We need the barrel of a double-acting air cylinder, 50,000 a year. It is 63 mm long between two covers. Each cover centres in it with a spigot 31.9 mm across and 5 mm long, whose O-ring lies 1.5 to 3.5 mm from the joint. Four M6 screws on a 32.5 mm square hold each cover and reach 12.5 mm into the barrel.

A piston with lip seals and a plastic guide ring runs in the 32 mm bore, greased once for life. Two magnetic switches must sit outside on one side, in T-slots with a 5.2 mm mouth, 6.9 mm wide inside under 1.2 mm lips, and 4.8 mm deep.

Pressure is 12 bar, with braking peaks estimated at 65 bar. The air pushes each cover off with 965 N at 12 bar, and about 3.9 kN at the peak. Stay within 50 mm square, and keep it light and cheap.

The magnet must be felt through the wall, and the slots run the whole length, so I extrude the barrel in aluminium 6063-T6. It is then sawn, faced, fine bored, tapped and anodised.

The section is 44.4 mm square. Four corner lobes carry 5 mm channels, which is tap size for M6, so no drilling is needed. They are tapped 15 mm deep, 2.5 mm past the screws' ends. Flutes on three sides take out metal that carries nothing; the fourth side stays flat for the two slots, 15 mm apart.

The thinnest wall under pressure, about 1.9 mm, is below the slots. At 65 bar it sees 6.5 MPa x 16 / 1.9 = 55 MPa, well within this alloy.

Each end of the bore opens at 30° to lead the seals in. That cone is 1 mm deep, so it ends before the O-ring's place at 1.5 mm.

The model, in CadQuery:

```python
"""Barrel."""

from math import radians, tan
import cadquery as cq

BORE = 32
STROKE = 25
LENGTH = 94 + STROKE
BOLT_SQUARE = 32.5
M6 = 6
COVER_L = 28
BARREL_L = LENGTH - 2 * COVER_L
BARREL_SIDE, LOBE_R, PROFILE_R = 44.4, 6, 0.4
BARREL_FLANK, BARREL_CROWN = [(15.2, BARREL_SIDE / 2), (13.6, 20.5), (9.2, 17.3)], 18.5
CHANNEL_D, CHANNEL_THREAD = 5, 15
LEAD_IN, LEAD_ANGLE = 1, 30  # for the seals
SLOT_PITCH, SLOT_MOUTH, SLOT_W, SLOT_LIP, SLOT_DEPTH = 15, 5.2, 6.9, 1.2, 4.8  # for 5 mm drop-in T-slot switches
CAST_R = 1
BREAK = 0.3


def revolved(points):
    return cq.Workplane("XZ").polyline(points).close().revolve(360, (0, 0, 0), (0, 1, 0))


def fluted_square(side, flank, crown, root_r):
    """Four corner lobes, with a crowned flute on each side but the slots', which faces +X."""
    other = [(-x, y) for x, y in flank]
    flute = (
        cq.Workplane("XY")
        .polyline([*flank[::-1], (0, side), *other])
        .threePointArc((0, crown), flank[-1])
        .close()
        .extrude(BARREL_L)
        .edges("|Z")
        .edges("<Y")
        .fillet(root_r)
    )
    body = (
        cq.Workplane("XY")
        .box(side, side, BARREL_L, centered=(True, True, False))
        .edges("|Z")
        .fillet(LOBE_R)
    )
    for angle in (0, 90, 180):
        body = body.cut(flute.rotate((0, 0, 0), (0, 0, 1), angle))
    return body


def is_lip(edge):
    c = edge.Center()
    return c.x > BARREL_SIDE / 2 - 2 * SLOT_LIP and abs(abs(c.y) - SLOT_PITCH / 2) < SLOT_MOUTH / 2 + 1e-3


def is_ridge(edge):
    c = edge.Center()
    return tuple(sorted(round(abs(v), 3) for v in (c.x, c.y))) in BARREL_FLANK


barrel = fluted_square(BARREL_SIDE, BARREL_FLANK, BARREL_CROWN, CAST_R)

slot = (
    cq.Workplane("XY")
    .box(SLOT_DEPTH - SLOT_LIP, SLOT_W, BARREL_L, centered=(False, True, False))
    .edges("|Z")
    .fillet(PROFILE_R)
    .union(cq.Workplane("XY").box(SLOT_DEPTH, SLOT_MOUTH, BARREL_L, centered=(False, True, False)))
)
for y in (-SLOT_PITCH / 2, SLOT_PITCH / 2):
    barrel = barrel.cut(slot.translate((BARREL_SIDE / 2 - SLOT_DEPTH, y, 0)))

barrel = barrel.edges("|Z").filter(lambda e: is_lip(e) or is_ridge(e)).fillet(PROFILE_R)

lead_r = BORE / 2 + LEAD_IN * tan(radians(LEAD_ANGLE))
bore = revolved([
    (0, 0),
    (lead_r, 0),
    (BORE / 2, LEAD_IN),
    (BORE / 2, BARREL_L - LEAD_IN),
    (lead_r, BARREL_L),
    (0, BARREL_L),
])
barrel = barrel.cut(bore)

break_l = BREAK / tan(radians(LEAD_ANGLE))
channel = revolved([
    (0, 0),
    (M6 / 2 + BREAK, 0),
    (M6 / 2, break_l),
    (M6 / 2, CHANNEL_THREAD),
    (CHANNEL_D / 2, CHANNEL_THREAD),
    (CHANNEL_D / 2, BARREL_L - CHANNEL_THREAD),
    (M6 / 2, BARREL_L - CHANNEL_THREAD),
    (M6 / 2, BARREL_L - break_l),
    (M6 / 2 + BREAK, BARREL_L),
    (0, BARREL_L),
])
for x in (-BOLT_SQUARE / 2, BOLT_SQUARE / 2):
    for y in (-BOLT_SQUARE / 2, BOLT_SQUARE / 2):
        barrel = barrel.cut(channel.translate((x, y, 0)))

result = barrel
```
